Four points on a robot's deck take M10 lifting eyes, and each needs a thread below it. That makes 600 a year.

The stack, from below: a 5 mm steel plate welded into the hull, a foam gasket 6 thick that should end up squeezed to 4, and a 3 mm steel deck. The eye's thread reaches at most 17 below the deck's top. You may choose the hole through plate and gasket, but the nearest hull wall is 16 from the eye's axis and the plate ends 15 from it.

With two of four sling legs bearing, a leg pulls 1.4 kN at 45 degrees, through a point at most 23 above the deck. Rain and hose water stand on the deck, and there are electronics underneath.

The pull is upward, so the boss goes in from below and hooks under the plate. Its 24 mm collar bears round a 20 mm neck. Even if the whole 1.4 kN pulled straight up, the 92 mm² of collar outside a 20.3 hole would bear 15 MPa. The weld has to seal, to keep the boss from turning with the eye, and to hold it upright: at 45 degrees the leg also pulls 1 kN sideways, 35 above the plate's underside, which tips the boss with 35 N m. A fillet of 2.5 leg all round the collar takes that at about 44 MPa, and ends 0.5 short of the plate's edge.

The neck is 9 long: 5 through the plate and 4 above it. The deck is drawn down on its end face, which fixes the gasket at 4 however hard the eye is tightened.

The thread is blind, so water that creeps down it stays out of the hull. It is 16 deep for the 14 that the longest eye needs. With run-out and drill point the hole goes 23 deep in a boss 25 long.

S235 welds to the plate without preparation, and the piece is turned from bar.

CAD program (FreeCAD, mm):

```python
"""Lifting boss. z = 0 is the top of the hull's plate; the deck's top is at z = 7."""

import FreeCAD as App
import Part
from FreeCAD import Vector

EDGE = 0.5  # lead-in chamfer of turned pieces
COARSE = {3: 0.5, 4: 0.7, 5: 0.8, 6: 1, 8: 1.25, 10: 1.5, 12: 1.75}  # ISO 261 pitches
CORE = {3: 2.5, 4: 3.3, 5: 4.2, 6: 5, 8: 6.8, 10: 8.5, 12: 10.2}  # tap drills
RUN_OUT = 3  # pitches drilled beyond a blind thread
RIM_T = 5
GASKET_GAP = 4
RIM_BOSS = {6: (12, 16, 12, 9), 10: (20, 24, 16, 16)}  # by thread: neck, collar, depth of thread, height of collar


def half_section(*points):
    """The section to revolve about Z, from (diameter, z) corners."""
    corners = [Vector(d / 2, 0, z) for d, z in points]
    return Part.Face(Part.makePolygon(corners + corners[:1]))


def stepped(start, outside, inside=(), edge=EDGE):
    """Half section of a turned piece from z = start. Steps are (diameter, z where it ends); each square edge gets a lead-in."""
    def stairs(steps):
        begins = [start] + [z for _, z in steps]
        return [Vector(d / 2, z, 0) for (d, end), begin in zip(steps, begins) for z in (begin, end)]

    ring = stairs(outside) + stairs(inside or [(0, outside[-1][1])])[::-1]
    corners = []
    for before, here, after in zip(ring[-1:] + ring, ring, ring[1:] + ring[:1]):
        come, go = here - before, after - here
        size = min(edge, 0.3 * come.Length, 0.3 * go.Length)
        if here.x > 0 and come.cross(go).z > 0 and size >= 0.2:
            corners += [here - come * (size / come.Length), here + go * (size / go.Length)]
        else:
            corners.append(here)
    return half_section(*[(2 * p.x, p.y) for p in corners])


def blind_depth(d, depth):
    return depth + RUN_OUT * COARSE[d]


def tapped(d, depth):
    """A blind tapped hole down from z = 0, with its run-out and drill point."""
    bottom = -blind_depth(d, depth)
    section = half_section((0, 0), (d, 0), (d, -depth), (CORE[d], -depth), (CORE[d], bottom), (0, bottom - 0.3 * CORE[d]))
    return section.revolve(Vector(0, 0, 0), Vector(0, 0, 1), 360)


d = 10

neck, collar, depth, height = RIM_BOSS[d]
section = stepped(-RIM_T - height, [(collar, -RIM_T), (neck, GASKET_GAP)])
boss = section.revolve(Vector(0, 0, 0), Vector(0, 0, 1), 360)
boss = boss.cut(tapped(d, depth).translated(Vector(0, 0, GASKET_GAP)))

result = boss
Part.show(result)
```
